A gear motor on an outdoor solar tracker needs an outer cover round its reducer and motor, tight to IP65. It carries no torque.

Measure from the shoulder of the mounting flange, z = 0. The flange has a land of 91.45 mm diameter up to z = 10, with an O-ring 88 × 2 in a groove at z = 1.8 to 4.5. The reducer behind it is 90 mm across up to z = 134, and the motor 76 mm. The rear cover has the same land from z = 249 to its rim at z = 258.3, with an equal O-ring at z = 252.8 to 255.5. Two screws hold that cover on pillars, so it must not be clamped against this piece.

It slides on from the rear over everything. Screw heads beside the flange leave 104 mm of diameter free. Make 5,000 a year.

The job is a long, plain, light cover with two good sealing bores. Drawn aluminium tube, 95 × 2, gives the shape for the price of a saw cut, and leaves 4.5 mm a side to the screw heads.

A drawn bore of 91 mm clears the reducer by 0.5 mm a side but is too small for the lands and too rough to trust with an O-ring. So both ends are bored to 91.6 for 12 mm, which leaves 1.7 mm of wall and 0.15 mm of clearance on the lands' diameter. Each mouth has a lead-in, 0.5 deep and 1.4 long, that presses the O-ring into its groove instead of cutting it.

The length is 257.7 mm, 0.6 less than the room between shoulder and rim. The shell is therefore captive but never clamped, and the rear cover seats on its pillars. Both ends are alike, so it can't be fitted the wrong way round. A black coat protects it outdoors.

The model, in FreeCAD:

```python
"""Motor shell."""

import FreeCAD as App
import Part
from FreeCAD import Vector

NOSE_Y = 168


def stage(face, disc, cheek=0):
    """A planetary stage: its planets' width, its carrier's disc, and the second cheek of a cage."""
    return dict(face=face, disc=disc, cheek=cheek)


SLOW, MIDDLE, FAST = stage(33, 3, 7), stage(16.5, 7, 6), stage(10, 8)
SHELL_D, SHELL_WALL, SHELL_LEAD_IN = 95, 2, (0.5, 1.4)
SHELL_SEAT_R, SHELL_SEAT_L = 45.8, 12  # both ends of the drawn tube are bored
MOTOR_FLANGE_T = 10
MOTOR_BOSS = 20
GEAR_PILOT = 3
END_PLAY = 0.2
THRUST_WASHER = (28, 69.4, 0.5)
SPACING = THRUST_WASHER[2] + 2 * END_PLAY  # from a stage to the next carrier


def stage_length(size):
    return size["disc"] + END_PLAY + size["face"] + (END_PLAY + size["cheek"] if size["cheek"] else 0)


RING_Y = NOSE_Y + MOTOR_BOSS
SLOW_Y = RING_Y + GEAR_PILOT + 1  # the output carrier's full disc begins here
MIDDLE_Y = SLOW_Y + stage_length(SLOW) + SPACING
SECOND_Y = MIDDLE_Y + stage_length(MIDDLE) + SPACING
FIRST_Y = SECOND_Y + stage_length(FAST) + SPACING
PLATE_Y = FIRST_Y + stage_length(FAST) + SPACING + GEAR_PILOT
PLATE_T = 4
MOTOR_Y = PLATE_Y + PLATE_T
MOTOR_L = 100
MOTOR_BACK = MOTOR_Y + MOTOR_L
PILLAR_L = 25
LID_Y = MOTOR_BACK + PILLAR_L  # the rear cover's inner face
LID_LIP = 1
SHELL_Y = NOSE_Y + MOTOR_FLANGE_T
SHELL_L = LID_Y - LID_LIP - 0.6 - SHELL_Y


def section(corners):
    """The half section (r, z) of a round piece, ready to revolve about z."""
    points = [Vector(r, 0, z) for r, z in corners]
    return Part.Face(Part.makePolygon(points + points[:1]))


SHELL_END = [(SHELL_SEAT_R + SHELL_LEAD_IN[0], 0), (SHELL_SEAT_R, SHELL_LEAD_IN[1]), (SHELL_SEAT_R, SHELL_SEAT_L), (SHELL_D / 2 - SHELL_WALL, SHELL_SEAT_L + 1)]

shell = section([(SHELL_D / 2, 0), (SHELL_D / 2, SHELL_L), *[(r, SHELL_L - z) for r, z in SHELL_END], *SHELL_END[::-1]]).revolve(Vector(0, 0, 0), Vector(0, 0, 1), 360)

result = shell
Part.show(result)
```
